Frame of a fishing reel, carrying spool, gears and line guide on the rod. Datum: spool axis, mid-width; x forward, y up, z toward the crank; mm.

- Rod seat: 20 round, centred y −32.5; takes feet 60–65 × 12–16.
- Spool: 33 round, to z ±14.6, leaves toward −z; 0.23 line mustn't pass its rim. Brake spigot 33.32 behind it.
- Bearings, flush at z 20.3: 12×3.5 on axis; 11×4 at (16.41,−15.30), its retainer's screws 12.3 either side at 84°.
- Guide tube 7.3 at (28.21,−7.04), its 4.5 slot toward +x, keyed against turning; rod 2 at (25.31,−0.84).
- Hood screws (27.5,6).
- Gear cover: pegs 3.48 at (−4,17), (31,−32.7); screws (31,−32.7), (1.8,−32.7), (−18,12.9).
- Palm-cover screws M2.5: (−18.8,−14), (17.5,−15.3).
- Clutch: cam bore 21.3; cam plate's 2 mm tapping screws, radius 8.3, at 137°, 317°; kick pawl, z 23.85–25.06, steered by a guide 3 wide from (1.6,−18.4) to (2.3,−16.5); yoke bores 3.4, radius 8.3, at 47°, 227°; toggle hook radius 26.5, 241.5°; thumb link 7×1.21, radius 24.2, stopped at 165° and 193°.
- Line 53 N; thumb 50 N; fresh water; 200,000 yearly.

One piece has to hold every axis, so the frame is moulded in glass-filled nylon, PA6-GF30, and its critical seats are cut afterwards. Bearing seats, spool bore and peg holes leave the mould with stock on them. The finished spool bore is 33.36 mm, which leaves 0.18 mm round a centred rim. The brake spigot, which carries that end of the spool, has 0.02 mm of play to each side in this bore, so the gap opens to 0.2 mm at most, less than the line's 0.23 mm. In a 33.4 mm bore the spigot would have 0.04 mm of play, and the gap could open to 0.24 mm on one side and let the line past.

Four slides form the two side decks, the space under the hood and the space above the foot. The walls are about 2 mm thick, with 0.6° draft on their inner faces. Bosses bring the screws and bearings up to their neighbours' faces.

The foot is 64.8 × 15.2 mm, curved to the 20 mm seat, and thins from 2.8 mm to 1 mm at its ends. Two 3.2 mm posts guide the yoke. A curved slot through both walls lets the thumb link swing, and its ends are the stops. The palm-side bosses take brass inserts, because those screws are undone often.

The part in FreeCAD (millimetres):

```python
"""Frame. With stock, as it leaves the mould: the seats of spool, pinion, drive shaft and gear cover are cut afterwards."""

import FreeCAD as App
import Part
from FreeCAD import Vector
from math import acos, asin, atan2, cos, degrees, dist, radians, sin, tan


def polar(radius, angle, about=(0, 0)):
    return about[0] + radius * cos(radians(angle)), about[1] + radius * sin(radians(angle))


DRAFT = 0.6
WALL = 1.8
PILOT = 1.6
CLEAR = 2.2
BOSS_D = 4.6
MODULE = 0.5
HELIX = 24
MAIN_TEETH = 72
PINION_TEETH = 10
CROSS_MODULE = MODULE / cos(radians(HELIX))
CRANK_WAY = -43  # from the spool's axis to the crank's
CRANK = polar(CROSS_MODULE * (MAIN_TEETH + PINION_TEETH) / 2, CRANK_WAY)
WIND_MODULE = 0.6
WIND_TEETH = 28
WORM_TEETH = 20
WORM_WAY = 35
WORM = polar(WIND_MODULE * (WIND_TEETH + WORM_TEETH) / 2, WORM_WAY, CRANK)
OUTLINE = [(-29.6, 0), (-25.7, 11.5), (-14.5, 18.3), (0, 21.3), (12, 21.2), (24, 17.8), (33, 10.5), (38.3, 1), (39.4, -6),
           (35.5, -14.5), (24, -19.3), (0, -20.5), (-18, -19.5), (-26.8, -13)]
NOSE = 8  # its foremost point
PAD_IN, WALL_IN, DECK, SIDE = 12.7, 15.1, 17.3, 20.3  # spool surround, wall inside and outside, rim
BELLY = -20
UNDER_BRIDGE = App.Placement(Vector(0, 13.5, 0), App.Rotation(
    Vector(*polar(1, DRAFT), 0), Vector(0, 0, 1), Vector(*polar(1, DRAFT - 90), 0), "ZXY"))
WINDOW_CORNER, WINDOW_FRONT, BEVEL = 14, 21.3, (3.7, 1.3)
SPOOL_BORE, PAD_R, PAD_TOE = 33.36, 19, 23  # the bore is close round the brake spigot, so that no line passes the spool's rim
GEARBOX = [((0, 0), 11), ((-12.5, -25), 6.5), (CRANK, 25.4)]  # circles that its outline wraps
REAR_BAR = [(-21, -15), (-21.2, -11), (-26, -11.3), (-26, -14.5)]
FOOT_ENDS, FOOT_MIDDLE, FOOT_W, FOOT_T, FOOT_TIP = (-31.5, 33.5), 13, 15.2, 2.8, 1  # for a reel seat of size 16 or 17, 20 across
ROD_R, ROD_Y = 10, -32.5  # hollow of the foot
WEB, WEB_W, WEB_T = [(5, -24.2), (16, -18)], 10, 4.4  # from the foot up to the walls
REAR_SCREW = (-18, 12.9)
BOSS_TOP = SIDE + 0.8
GEAR_SCREWS = [polar(22.7, a, CRANK) for a in (-50, -130)]
PALM_SCREWS = [(-18.8, -14), (17.5, -15.3)]
INSERT = (3.5, 4)
DOWELS, DOWEL_D, DOWEL_L = [(-4, 17), GEAR_SCREWS[0]], 3.5, 2.5  # pegs of the gear cover, in holes reamed with the bearing seats
HOOD_TILT, HOOD_T, HOOD_PEAK = 20, 3, (14, 25.3)
HOOD_FALL = (0.0105, 0.0225)  # of its parabolic top, in the middle and at the frame's side
HOOD_EDGE = [[(0, 20.8), (11, 19.8), (SIDE, 17.2)], [(SIDE, 17.2), (SIDE, 33)], [(SIDE, 33), (23.3, 39)],
             [(23.3, 39), (17, 44), (9, 47.6), (0, 49.8)]]
HOOD_SCREW = (27.5, 6)
HOOD_SCREW_D = 1.6
TAB_T = 1.3
HOOD_PLANE = App.Placement(Vector(0, 0, 0), App.Rotation(
    Vector(0, 0, 1), Vector(*polar(1, -HOOD_TILT), 0), Vector(*polar(1, 90 - HOOD_TILT), 0), "ZXY"))
BEARINGS = {"spool": (3, 5.2, 10, 4), "inner": (5, 6.9, 11, 4), "outer": (10, 11.8, 15, 4),
            "pinion": (8, 9.2, 12, 3.5)}  # bore, inner ring, outside, width
INNER_BEARING_AT = SIDE - BEARINGS["inner"][3]
SHOULDER = 23.7
RETAINER_SCREW = 12.3
RETAINER_WAY = 84
RATCHET_T = 1.52
THUMB_WAY = 165
THUMB_TRAVEL = 28
LINK_T = 1.21
LINK_W = 7
LINK_REACH = 24.2
LINK_BEND = 1.9
CAM_BOSS_D = 21
POST_D = 3.2
POST_AT = 8.3
POST_TOP = 34.5
PIN_ROOM = 10.6
HOOK_WAY = 235
ANCHOR_R = 26.5
DEAD_CENTRE = 6.5
ANCHOR_TOP = 21.5
HOOK_HOLE = 1.5
ANCHOR = polar(ANCHOR_R, HOOK_WAY + DEAD_CENTRE)
GUIDE, GUIDE_W = [(1.6, -18.4), (2.3, -16.5)], 3
TUBE_D = 7.3
TUBE_SLOT = 4.5
ROD_ON_CARRIAGE, ROD_D = (-2.9, 6.2), 2
GUIDE_ROD = (WORM[0] + ROD_ON_CARRIAGE[0], WORM[1] + ROD_ON_CARRIAGE[1])


def polygon(points):
    """The closed wire with these corners."""
    return Part.Wire([Part.LineSegment(a, b).toShape() for a, b in zip(points, points[1:] + points[:1])])


def prism(wire, height):
    """The solid that stands on a level wire."""
    return Part.Face(wire).extrude(Vector(0, 0, height))


def spline(points, **rules):
    curve = Part.BSplineCurve()
    curve.interpolate(Points=points, **rules)
    return curve.toShape()


def clamped_spline(points, run, start, end):
    """A cubic spline that passes the points at the parameters in run, with the given derivatives at its ends."""
    steps = [b - a for a, b in zip(run, run[1:])]
    speeds, ratios = [start], [0]
    for k in range(1, len(steps)):
        before, after = steps[k - 1], steps[k]
        pivot = 2 * (before + after) - after * ratios[-1]
        pull = (points[k] - points[k - 1]) * (3 * after / before) + (points[k + 1] - points[k]) * (3 * before / after)
        speeds.append((pull - speeds[-1] * after) * (1 / pivot))
        ratios.append(before / pivot)
    speeds.append(end)
    for k in range(len(steps) - 1, 0, -1):
        speeds[k] = speeds[k] - speeds[k + 1] * ratios[k]
    poles = [points[0], points[0] + start * (steps[0] / 3)]
    for k in range(1, len(steps)):
        near = points[k] + speeds[k] * (steps[k] / 3)
        far = points[k + 1] - speeds[k + 1] * (steps[k] / 3)
        poles.append(near + (near - far) * (steps[k - 1] / steps[k]))
    poles += [points[-1] - end * (steps[-1] / 3), points[-1]]
    curve = Part.BSplineCurve()
    curve.buildFromPolesMultsKnots(poles, [4] + [1] * (len(steps) - 1) + [4], run, False, 3)
    return curve.toShape()


def boss(d, z0, z1, at=((0, 0),), draft=0):
    """Round bosses from z0 to z1, narrowing toward z1 by the draft."""
    length = abs(z1 - z0)
    way = Vector(0, 0, z1 - z0)
    seats = [Vector(*point, z0) for point in at]
    return [Part.makeCone(d / 2, d / 2 - length * tan(radians(draft)), length, seat, way) if draft
            else Part.makeCylinder(d / 2, length, seat, way) for seat in seats]


def wrap(circles, z=0):
    """The outline of a band round circles, given anticlockwise as (centre, radius)."""
    pairs = list(zip(circles, circles[1:] + circles[:1]))
    ways = [degrees(atan2(b[1] - a[1], b[0] - a[0]) - acos((r - s) / dist(a, b))) for (a, r), (b, s) in pairs]
    band = []
    for ((a, r), (b, s)), before, way in zip(pairs, ways[-1:] + ways, ways):
        middle = before + ((way - before) % 360) / 2
        start, top, end = (Vector(*polar(r, angle, a), z) for angle in (before, middle, way))
        band.append(Part.Arc(start, top, end).toShape())
        band.append(Part.LineSegment(end, Vector(*polar(s, way, b), z)).toShape())
    return Part.Wire(band)


def outline_wire(inset=0, height=0):
    """The side outline, each of its points drawn in by the inset and lifted to the height."""
    points = []
    for k, point in enumerate(OUTLINE):
        before, after = (Vector(*OUTLINE[(k + step) % len(OUTLINE)], 0) - Vector(*point, 0) for step in (-1, 1))
        way = (after.normalize() - before.normalize()).normalize()
        points.append(Vector(*point, height) + Vector(way.y, -way.x, 0) * inset)
    run = [0.0]
    for a, b in zip(OUTLINE, OUTLINE[1:] + OUTLINE[:1]):
        run.append(run[-1] + dist(a, b))
    return Part.Wire(
        [clamped_spline((points + points[:1])[half], run[half], Vector(0, way, 0), Vector(0, -way, 0))
         for half, way in ((slice(NOSE + 1), 1), (slice(NOSE, None), -1))])


def body_prism(inset, z0, z1):
    return prism(outline_wire(inset, z0), z1 - z0)


def gearbox_outline(z, inset=0):
    return wrap([(centre, radius - inset) for centre, radius in GEARBOX], z)


def lean(x, y):
    return tan(radians(DRAFT)) * (abs(x) + abs(y - BELLY))


def gap(half):
    """The room between the frame's walls: it widens to the front, the rear, the top and the bottom."""
    return Part.makeLoft(
        [polygon([Vector(x, y, side * (half + lean(x, y))) for side in (1, -1) for x in (-50 * side, 0, 50 * side)])
         for y in (-50, BELLY, 30)], True, True)


def hood_top(x, y):
    out = abs(x) / SIDE
    return HOOD_PEAK[1] - (HOOD_FALL[0] + (HOOD_FALL[1] - HOOD_FALL[0]) * (0.45 * out + 0.55 * out ** 2)) * (y - HOOD_PEAK[0]) ** 2


def hood_under(x, y):
    return hood_top(x if abs(x) < SIDE else SIDE - 0.6, y) - HOOD_T


def below_hood():
    """All that lies below the hood's underside."""
    sections = []
    for x in (0, 7, 14, SIDE - 0.3, 26):
        curve = [Vector(x, y, hood_under(x, y)) for y in (HOOD_PEAK[0] - 4, 22, 34, 46, 54)]
        rest = Part.makePolygon([curve[-1], Vector(x, 54, -30), Vector(x, curve[0].y, -30), curve[0]])
        sections.append(Part.Wire([spline(curve, Parameters=[p.y for p in curve]), *rest.Edges]))
    half = Part.makeLoft(sections, True, True)
    return half.fuse(half.mirror(Vector(0, 0, 0), Vector(1, 0, 0)))


def hood_prism():
    edge = Part.Wire(
        [spline([Vector(side * x, y, -5) for x, y in curve], Parameters=[float(k) for k in range(len(curve))])
         for side, curves in ((1, HOOD_EDGE), (-1, HOOD_EDGE[::-1])) for curve in curves])
    return prism(edge, 40)


def hood_seat():
    """The room that the hood takes out of frame and covers."""
    seat = hood_prism().cut(below_hood())
    seat.Placement = HOOD_PLANE
    return seat


def make_foot():
    rear, front = FOOT_ENDS
    toe = FOOT_W / 2 - 0.25
    profile = polygon([Vector(x, ROD_Y - r, 0) for x, r in (
        (rear, 0), (front, 0), (front, ROD_R + FOOT_TIP), (FOOT_MIDDLE, ROD_R + FOOT_T),
        (-FOOT_MIDDLE, ROD_R + FOOT_T), (rear, ROD_R + FOOT_TIP))])
    foot = Part.Face(profile).revolve(Vector(0, ROD_Y, 0), Vector(1, 0, 0), 360)
    y = ROD_Y + 5
    right = [Vector(rear + 1.6, y, -toe), Vector(-FOOT_MIDDLE, y, -FOOT_W / 2),
             Vector(FOOT_MIDDLE, y, -FOOT_W / 2), Vector(front - 1.6, y, -toe)]
    left = [Vector(front - 1.6, y, toe), Vector(FOOT_MIDDLE, y, FOOT_W / 2),
            Vector(-FOOT_MIDDLE, y, FOOT_W / 2), Vector(rear + 1.6, y, toe)]
    plan = Part.Wire([
        *Part.makePolygon(right).Edges,
        Part.Arc(right[-1], Vector(front - 0.1, y, 0), left[0]).toShape(),
        *Part.makePolygon(left).Edges,
        Part.Arc(left[-1], Vector(rear + 0.1, y, 0), right[0]).toShape(),
    ])
    foot = foot.common(Part.Face(plan).extrude(Vector(0, 12, 0)))
    for x in (FOOT_MIDDLE - WEB_W / 2 - 0.1, WEB_W / 2 + 0.1 - FOOT_MIDDLE):
        web = Part.makeLoft(
            [polygon([Vector(x + end * (WEB_W / 2 - 0.15 * abs(k)), y + end * k * WEB_T / 2, z)
                      for end in (1, -1) for k in (-1, 0, 1)]) for z, y in WEB], True)
        foot = foot.fuse(web).fuse(web.mirror(Vector(0, 0, 0), Vector(0, 0, 1)))
    rod = Part.makeCylinder(ROD_R, front - rear, Vector(rear, ROD_Y, 0), Vector(1, 0, 0))
    return foot.cut(rod)


def link_slot():
    """The arc in which the link's tongue runs; its ends stop the thumb bar."""
    inner, outer = LINK_REACH - LINK_T - LINK_BEND, LINK_REACH + 0.5
    middle = THUMB_WAY + THUMB_TRAVEL / 2
    half_in, half_out = (THUMB_TRAVEL / 2 + degrees(asin((LINK_W + 0.04) / 2 / r)) for r in (inner, outer))
    in_0, in_1, in_2 = (Vector(*polar(inner, middle + a), -SIDE) for a in (-half_in, 0, half_in))
    out_0, out_1, out_2 = (Vector(*polar(outer, middle + a), -SIDE) for a in (-half_out, 0, half_out))
    slot = Part.Wire([
        Part.LineSegment(in_0, out_0).toShape(),
        Part.Arc(out_0, out_1, out_2).toShape(),
        Part.LineSegment(out_2, in_2).toShape(),
        Part.Arc(in_2, in_1, in_0).toShape(),
    ])
    return prism(slot, 2 * SIDE)


POSTS = [polar(POST_AT, CRANK_WAY + a) for a in (90, -90)]
CAM_SCREWS = [polar(POST_AT, CRANK_WAY + a) for a in (0, 180)]
RETAINER_SCREWS = [polar(r, RETAINER_WAY, CRANK) for r in (RETAINER_SCREW, -RETAINER_SCREW)]


def way_along(curve, x):
    """The parameter at which the curve passes x."""
    low, high = curve.ParameterRange
    for _ in range(40):
        middle = (low + high) / 2
        if curve.valueAt(middle).x < x:
            low = middle
        else:
            high = middle
    return (low + high) / 2


def window_bevel():
    """The bevel round the spool's window: along one rim, across the bridge and back along the other."""
    top = max(outline_wire().Edges, key=lambda e: e.CenterOfMass.y)
    (wide, deep), sections = BEVEL, []
    edge = WALL_IN + 0.5
    path = [(-28, edge, 0, 0.2), (-24, edge, 0, 0.6), (-15, edge, 0, 0.9), (-5, edge, 0, 1), (5, edge, 0, 1), (WINDOW_CORNER - 1, edge, 0, 1),
            (WINDOW_FRONT - 2.4, edge - 2.3, 45, 1), (WINDOW_FRONT - 0.4, 7, 85, 1), (WINDOW_FRONT, 0, 90, 1)]
    for x, z, turn, size in path + [(x, -z, 180 - turn, size) for x, z, turn, size in path[-2::-1]]:
        at = way_along(top, x)
        point, along = top.valueAt(at), top.tangentAt(at)
        out = Vector(0, 0, cos(radians(turn))) + along * sin(radians(turn))
        up = Vector(-along.y, along.x, 0)
        sections.append(polygon([point + Vector(0, 0, z) + out * a + up * b for a, b in (
            (wide * size + 0.5, deep * 0.5 / wide), (-1, -deep * (size + 1 / wide)), (-1, 2))]))
    return Part.makeLoft(sections, True, False, False, 8)


stock = 0

frame = body_prism(0, -SIDE, SIDE).fuse(prism(gearbox_outline(WALL_IN - 1), SIDE - WALL_IN + 1))

# the room between the walls
window = [Vector(x, y, 0) for x, y in (
    (WINDOW_CORNER, WALL_IN + 0.7), (WINDOW_FRONT - 2.4, WALL_IN - 1.8), (WINDOW_FRONT - 0.4, 7), (WINDOW_FRONT, 0),
    (WINDOW_FRONT - 0.4, -7), (WINDOW_FRONT - 2.4, 1.8 - WALL_IN), (WINDOW_CORNER, -WALL_IN - 0.7))]
rest = Part.makePolygon([window[-1], Vector(WINDOW_CORNER, -SIDE, 0), Vector(32, -SIDE, 0), Vector(32, SIDE, 0),
                         Vector(WINDOW_CORNER, SIDE, 0), window[0]])
bridge = Part.Face(Part.Wire([spline(window), *rest.Edges]))  # the bridge stays
bridge.Placement = UNDER_BRIDGE
room = gap(WALL_IN).cut(bridge.extrude(Vector(0.03, 1, 0) * 12))
frame = frame.cut(room)

# spool surrounds, rear bar
bar = prism(polygon([Vector(x, y, 1 - DECK) for x, y in REAR_BAR]), 2 * (DECK - 1))
bar = bar.makeFillet(1.2, [e for e in bar.Edges if e.BoundBox.ZLength > 1 and e.BoundBox.YMin > REAR_BAR[0][1] + 0.1])
surrounds = (
    prism(wrap([((0, 0), PAD_R), ((2.5 - PAD_R, BELLY - 3), 3), ((PAD_TOE - 3, BELLY - 3), 3)], 1 - DECK), 2 * (DECK - 1))
    .cut(gap(PAD_IN))
    .fuse(bar)
    .common(body_prism(0.3, -SIDE, SIDE))
)
hood_room = hood_prism()
hood_room.Placement = HOOD_PLANE
hood_room = (
    hood_room.common(Part.makeBox(60, 60, 2 * WALL_IN + 1, Vector(0, 0, -WALL_IN - 0.5)))
    .common(gap(WALL_IN))
)
frame = (
    frame.fuse(surrounds)
    .fuse(make_foot())
    .cut(window_bevel())
    .cut(body_prism(WALL, DECK, SIDE + 1))
    .cut(body_prism(WALL, -DECK, -SIDE - 1))
    .cut(prism(gearbox_outline(DECK, WALL), SIDE))
    .cut(hood_room)
    .cut(hood_seat())
)
for z in (DECK, -SIDE):  # the rims end square under the hood
    frame = frame.cut(Part.makeBox(12, 10, SIDE - DECK, Vector(38 - 12 / 2, 2.5 - 10 / 2, z)))

# gear side
guide = Part.makeLoft(
    [wrap([(end, GUIDE_W / 2 + 0.08 - (z - DECK) * tan(radians(DRAFT))) for end in GUIDE], z)
     for z in (DECK, SHOULDER + RATCHET_T)], True, True)
frame = (
    frame.fuse(boss(CAM_BOSS_D, DECK, SIDE))
    .fuse(boss(BEARINGS["inner"][2] + 2 * WALL, DECK, SIDE, [CRANK]))
    .fuse(boss(BOSS_D, DECK, SIDE, RETAINER_SCREWS))
    .fuse(boss(BOSS_D, DECK, BOSS_TOP, [REAR_SCREW]))
    .fuse(boss(DOWEL_D + 2.1, DECK, SIDE, [*GEAR_SCREWS, DOWELS[0]]))
    .fuse(boss(POST_D, SIDE, POST_TOP, POSTS, DRAFT))
    .fuse(boss(BOSS_D, DECK, ANCHOR_TOP, [ANCHOR], DRAFT))
    .cut(boss(HOOK_HOLE, ANCHOR_TOP, DECK + 1, [ANCHOR]))
    .fuse(guide)
    .cut(boss(BEARINGS["pinion"][2] - stock, SIDE, SIDE - BEARINGS["pinion"][3]))
    .cut(boss(PIN_ROOM, SIDE, 0))
    .cut(boss(BEARINGS["inner"][2] - stock, SIDE, INNER_BEARING_AT, [CRANK]))
    .cut(boss(7.6, SIDE, PAD_IN + 1.5, [CRANK]))
    .cut(boss(PILOT, BOSS_TOP, WALL_IN + 1.3, [REAR_SCREW]))
    .cut(boss(PILOT, SIDE, WALL_IN - 0.3, CAM_SCREWS + RETAINER_SCREWS))
    .cut(boss(CLEAR, SIDE, WALL_IN - 1, GEAR_SCREWS))
    .cut(boss(DOWEL_D - stock, SIDE, SIDE - DOWEL_L - 0.2, DOWELS))
    .cut(boss(DOWEL_D - 0.4, SIDE, SIDE - DOWEL_L - 0.8, DOWELS))
)

# palm side
frame = (
    frame.fuse(boss(INSERT[0] + 3, -DECK, -SIDE, PALM_SCREWS))
    .fuse(boss(INSERT[0] + 2.4, -SIDE, -BOSS_TOP, PALM_SCREWS))
    .cut(boss(INSERT[0], -BOSS_TOP, INSERT[1] + 0.7 - BOSS_TOP, PALM_SCREWS))
    .cut(boss(SPOOL_BORE - stock / 2, -DECK, WALL_IN + 0.2, draft=DRAFT * bool(stock)))
)

# through both walls
for side in (1, -1):
    frame = frame.fuse(boss(BOSS_D, side * DECK, side * (SIDE - TAB_T - 0.1), [HOOD_SCREW]))
tube = Part.makeCylinder(TUBE_D / 2 + 0.05, 2 * SIDE, Vector(*WORM, -SIDE))
tube = tube.cut(  # a key in the tube's slot
    Part.makeBox(2, TUBE_SLOT - 0.2, 2 * SIDE,
                 Vector(WORM[0] + TUBE_D / 2 + 0.35 - 2 / 2, WORM[1] - (TUBE_SLOT - 0.2) / 2, -SIDE))
)
frame = (
    frame.cut(boss(HOOD_SCREW_D - 0.3, -SIDE, SIDE, [HOOD_SCREW]))
    .cut(boss(ROD_D + 0.2, -SIDE, SIDE, [GUIDE_ROD]))
    .cut(link_slot())
    .cut(tube)
)

result = frame.removeSplitter()
Part.show(result)
```
